Two side plates hold the camera's folding neck to the front of its carriage. One design must serve left and right; 300 a year.

Origin at the fold pivot, x aft, z up, in the plate's plane:
- Pivot: 8 mm shoulder screw into the neck, shoulder 5.5 mm long, in a bush 10 mm outside and 5 mm long.
- Detent: a spring plunger, M8 × 0.75, at (-12, -14). Its 4.6 mm thread must not reach through the plate.
- Carriage: flat side face from x 20 aft, with M4 threads at (31, -16.5) and (24.5, 0.5), and 4 mm dowels at (24.5, -16.5) and (31, 0.5).

The neck has to line up with both lugs whenever they are refitted. If the raised head jams, the pivot is pulled forward with up to 3.6 kN and down with 0.4 kN per lug. The place is wet and exposed to knocks.

The thread of the plunger and the 5 mm bush both ask for a plate a little under 5 mm, so it is laser-cut from 4.76 mm stainless 304, which needs no coating. A flat plate with through holes works on either side.

The dowels set the position, not the screws. The lower one has a reamed hole; the upper one stands in a slot 0.6 mm longer than the dowel is thick, pointing at the first. The slot forgives the spacing but still stops rotation. These holes, the bush seat and the plunger's thread are cut in one set-up, so the detent stays true to the pivot.

In a jam the upper dowel, almost level with the pivot, takes (3.6 × 16.5 + 0.4 × 24.5) / 18.2 = 3.8 kN, or about 300 MPa in shear. The screws' grip takes a little of that, but a plain stainless pin can yield there, which is this joint's weak spot. The pull runs mostly across the slot, so it can bear there. To stand 300 MPa in shear, a pin needs a yield strength of about 520 MPa, which plain austenitic pins don't promise. The dowels belong to the carriage, so its designer is asked to make both of them hardened martensitic stainless pins, ISO 8734, 4 × 10 mm, which yield only above 1000 MPa. Until both are in, the lugs must not be fitted. They are as thick as plain ones, so the lug's holes suit them. Their steel rusts sooner than that of plain stainless pins, so they are greased whenever the lugs are refitted.

The part in build123d (millimetres):

```python
"""Hinge lug. Drawn with x aft and y up, which is the brief's z; the fold pivot lies at (6, 36). The thickness runs along z."""

from math import atan2, degrees
from build123d import *

CLEAR = {2: 2.4, 2.5: 2.9, 3: 3.4, 4: 4.5, 5: 5.5, 6: 6.6, 8: 9}
PLAY = 0.04  # the slot is so much wider than the dowel
DOWEL_FIT = 0.02  # the reamed hole is so much wider than the dowel's nominal size, so the plate slips over an m6 dowel
DOWEL_SLOT = 0.6  # a plate's second dowel stands in a slot that is so much longer than the dowel is thick
THICK = 4.76
BUSH = (8, 10, 5)
CARRIAGE_BLOCK = 41
FOLD_Y = 6
FOLD_Z = 36
LUG_R = 9
LUG_FRONT = -16
LUG_LOW = 10
LUG_YS = (30.5, 37)
LUG_ZS = (19.5, 36.5)
LUG_PIN = 4  # the carriage's dowels, which must be hardened stainless pins, ISO 8734
LUG_DOWELS, LUG_SCREWS = list(zip(LUG_YS, LUG_ZS)), list(zip(LUG_YS[::-1], LUG_ZS))
INDEX_AHEAD = 12
INDEX_BELOW = 14
INDEX_THREAD = 8
INDEX_AT = (FOLD_Y - INDEX_AHEAD, FOLD_Z - INDEX_BELOW)
DOWN = (Align.CENTER, Align.CENTER, Align.MAX)


def hole(places, d, depth, lead=0):
    """Holes that go down from each place, with a 90 degree lead-in."""
    with Locations(*places):
        Cylinder(d / 2, depth, align=DOWN, mode=Mode.SUBTRACT)
        if lead:
            Cone(d / 2, d / 2 + lead, lead, align=DOWN, mode=Mode.SUBTRACT)


def dowelled(pins, d, thickness):
    """A reamed hole for the first dowel places a plate; a slot for the second, which points at the first, keeps it from turning."""
    (x0, y0), (x1, y1) = pins
    hole([(x0, y0, thickness)], d + DOWEL_FIT, thickness)
    with BuildSketch(mode=Mode.PRIVATE) as s:
        with Locations((x1, y1)):
            SlotOverall(d + DOWEL_SLOT, d + PLAY, rotation=degrees(atan2(y1 - y0, x1 - x0)))
    prism(s.sketch, Plane.XY, 0, thickness, Mode.SUBTRACT)


def outline(points):
    """A flat face through the points; a third number rounds that corner."""
    with BuildSketch(mode=Mode.PRIVATE) as s:
        with BuildLine():
            Polyline(*[p[:2] for p in points], close=True)
        make_face()
        for p in points:
            if len(p) > 2:
                fillet(s.vertices().sort_by_distance((p[0], p[1], 0))[0], p[2])
    return s.sketch


def prism(face, plane, start, end, mode=Mode.ADD):
    """Extrudes a face that is drawn on the plane, between two heights above it."""
    extrude(plane.offset(start) * face, end - start, dir=plane.z_dir, mode=mode)


with BuildPart() as p:
    top, end, slant = FOLD_Z + LUG_R, CARRIAGE_BLOCK + 3, 15
    prism(outline([(LUG_FRONT, LUG_LOW, 14), (end, LUG_LOW, 3), (end, top, 3), (LUG_FRONT + slant, top, LUG_R), (LUG_FRONT, top - slant, LUG_R)]), Plane.XY, 0, THICK)
    hole([(FOLD_Y, FOLD_Z, THICK)], BUSH[1], THICK)
    hole([(*INDEX_AT, THICK)], INDEX_THREAD, THICK)  # M8 x 0.75
    hole([(y, z, THICK) for y, z in LUG_SCREWS], CLEAR[4], THICK)
    dowelled(LUG_DOWELS, LUG_PIN, THICK)

result = p.part
```
